- Seals a small speaker to its seat, so that sound from the back of the diaphragm doesn't leak round to the front and cancel it.
- Speaker: 24 × 16 mm, with a flat rim 2 mm wide; inside that lies the diaphragm, dished at 30° to the rim.
- Seat: the floor of a pocket, 24.4 × 16.4 mm and 3 mm deep, with an opening of 21 × 13.6 mm in its middle.
- Gap between speaker and seat: 1 mm.
- Beyond the opening the sound leaves through 28 mm² of small holes.
- No screw or clip presses the speaker home, and it weighs 3 g.
- Indoors, dry. Placed by hand; 30,000 a year.

Nothing clamps the speaker, so a plain compressed gasket wouldn't seal. I use foam with adhesive on both faces: it seals by its bond and also carries the 3 g speaker.

The shape is flat and the quantity moderate, so it is die cut from 1 mm sheet, the thickness of the gap. The outside is 24 × 16 mm with 1 mm corners, the speaker's own size, which leaves 0.2 mm a side in the pocket.

The seat offers a ledge only 1.2 to 1.5 mm wide under the gasket. I make the web 1.6 mm: the speaker's flat rim of 2 mm, less 0.4 mm in case gasket and speaker sit at opposite sides of the pocket. That covers the whole ledge. The window left is 20.8 × 12.8 mm, about 265 mm², nine times the area of the sound holes, so it doesn't throttle the speaker.

A web of 3.1 mm, three times the thickness, would be easier to peel and place by hand, but it would overhang the rim by 1.1 mm, above the dished diaphragm. Its sticky face would be at most 0.6 mm from the diaphragm (1.1 × tan 30°) and nearly touch it beside the rim, so the diaphragm could buzz against the foam or stick to it. To keep the narrow frame from stretching, the liner on the speaker's side stays on until the gasket is stuck to the seat.

CAD program (build123d, mm):

```python
"""Speaker gasket."""

from build123d import *

SPEAKER = (24, 16, 4)
GASKET_T = 1
GASKET_WEB = 1.6  # stays on the speaker's 2 mm rim, clear of the diaphragm, wherever both sit in the pocket


def outline(corners):
    """A flat outline through corners (x, y) or (x, y, radius)."""
    area = sum(a[0] * b[1] - a[1] * b[0] for a, b in zip(corners, (*corners[1:], corners[0])))
    with BuildSketch() as flat:
        Polygon(*[c[:2] for c in corners[::1 if area > 0 else -1]], align=None)
        for x, y, radius in (c for c in corners if len(c) > 2):
            fillet(flat.vertices().sort_by_distance((x, y, 0))[0], radius)
    return flat.sketch


def oblong(width, height, radius=0, at=(0, 0)):
    return outline([(at[0] + x * width / 2, at[1] + y * height / 2, radius)[:3 if radius else 2] for x, y in ((-1, -1), (1, -1), (1, 1), (-1, 1))])


def prism(flat, z0, z1, draft=0, mode=Mode.ADD, plane=Plane.XY):
    """Extrudes a flat outline from z0 to z1; it narrows by its draft on the way."""
    extrude(plane.offset(z0) * flat, abs(z1 - z0), dir=plane.z_dir * (1 if z1 > z0 else -1), taper=draft, mode=mode)


with BuildPart() as gasket:  # adhesive on both faces: it seals by its bond
    prism(oblong(*SPEAKER[:2], 1), 0, GASKET_T)
    prism(oblong(SPEAKER[0] - 2 * GASKET_WEB, SPEAKER[1] - 2 * GASKET_WEB, 1), 0, GASKET_T, mode=Mode.SUBTRACT)

result = gasket.part
```
